A shaper's crankshaft drives a balancer shaft at equal speed in the opposite direction. One gear design must serve both shafts; we need 60 a year.

- Shaft centres 120 mm, speed up to 1,800 rpm.
- Both seats measure 60.015 mm. Their keys are 10 mm wide, 25 mm long and stand 3 mm proud.
- Crankshaft: a 70 mm shoulder, and the rear bearing's ring 46 mm behind it.
- Balancer: a 68 mm shoulder 25 mm behind the crankshaft's, facing forward. A half-round weight of 156 mm diameter has its rear face 46 mm ahead of that shoulder and sweeps past the crankshaft's gear.
- With both keys straight up, the line of centres lies 52.5° from vertical, and the gears must mesh.
- Stopping the balancer (0.045 kg m²) from full speed in 0.41 s takes 21 N m; gravity adds 2.
- The lower gear dips into oil.

Equal speeds at 120 mm centres ask for two gears of 120 mm pitch diameter. I use 60 teeth of module 2, 25 mm wide. At 23 N m the tooth force is 23 / 0.06 = 383 N, and the root sees about 383 / (25 x 2 x 0.42) = 18 MPa. Wear matters more than strength, so the gear is hobbed from 42CrMo4 and nitrided, and its bore is ground.

A tooth is centred on the keyway. At 52.5° the line of centres then falls a quarter pitch off a tooth on each gear, so tooth meets gap and one part fits both shafts.

The hub brings the length to 46 mm. On the crankshaft that fills the space from shoulder to bearing. Turned round on the balancer, it holds the weight 21 mm clear of the other gear's teeth. At 76 mm it lies well below the 115 mm root, so the hob runs out freely.

Each tooth is thinned by 0.06 mm. The pair's 0.12 mm of play shifts the balancer by only 0.1°.

CAD program (CadQuery, mm):

```python
"""Balancer gear."""

import math
import cadquery as cq

CAM_KEY = (10, 25, 5)
KEYWAY = {10: 3.3, 12: 3.3, 14: 3.8}  # depth in the hub, by width
BALANCER_GEAR = (2, 60)
GEAR_Z, GEAR_HUB, GEAR_BORE, GEAR_BACKLASH = (-805, -780), (76, 46), 60, 0.06  # the hub's diameter, and its length with the teeth


def gear_outline(module, teeth, addendum, dedendum, backlash):
    """Involute teeth of 20 degrees, with a tooth centred on +x."""
    pitch, alpha = module * teeth / 2, math.radians(20)
    base = pitch * math.cos(alpha)

    def flank(k, r, side):
        a = math.acos(min(base / r, 1))
        half = (math.pi * module / 2 - backlash) / (2 * pitch) + math.tan(alpha) - alpha - math.tan(a) + a
        angle = 2 * math.pi * k / teeth + side * half
        return (r * math.cos(angle), r * math.sin(angle))

    root, tip = pitch - dedendum, pitch + addendum
    outline = cq.Workplane("XY").moveTo(*flank(0, root, -1))
    for k in range(teeth):
        outline = (
            outline
            .threePointArc(flank(k, pitch, -1), flank(k, tip, -1))
            .threePointArc(flank(k, tip, 0), flank(k, tip, 1))
            .threePointArc(flank(k, pitch, 1), flank(k, root, 1))
            .threePointArc(flank(k + 0.5, root, 0), flank(k + 1, root, -1))
        )
    return outline.close()


def bored(d, long, lead=0.6):
    """The cutter for a bore, chamfered at both mouths."""
    r = d / 2
    return (
        cq.Workplane("XZ")
        .polyline([(0, 0), (r + lead, 0), (r, lead), (r, long - lead), (r + lead, long), (0, long)])
        .close()
        .revolve(360, (0, 0, 0), (0, 1, 0))
    )


def keyway(w, bore, long):
    """The cutter for a hub's keyway, on the +y side."""
    return cq.Workplane("XY").box(w, bore / 2 + KEYWAY[w], long, centered=(True, False, False))


(module, teeth), (hub, long) = BALANCER_GEAR, GEAR_HUB
gear = (
    gear_outline(module, teeth, module, 1.25 * module, GEAR_BACKLASH)
    .extrude(GEAR_Z[1] - GEAR_Z[0])
    .union(cq.Workplane("XY").circle(hub / 2).extrude(long))
    .cut(bored(GEAR_BORE, long))
    .cut(keyway(CAM_KEY[0], GEAR_BORE, long))
)

result = gear
```
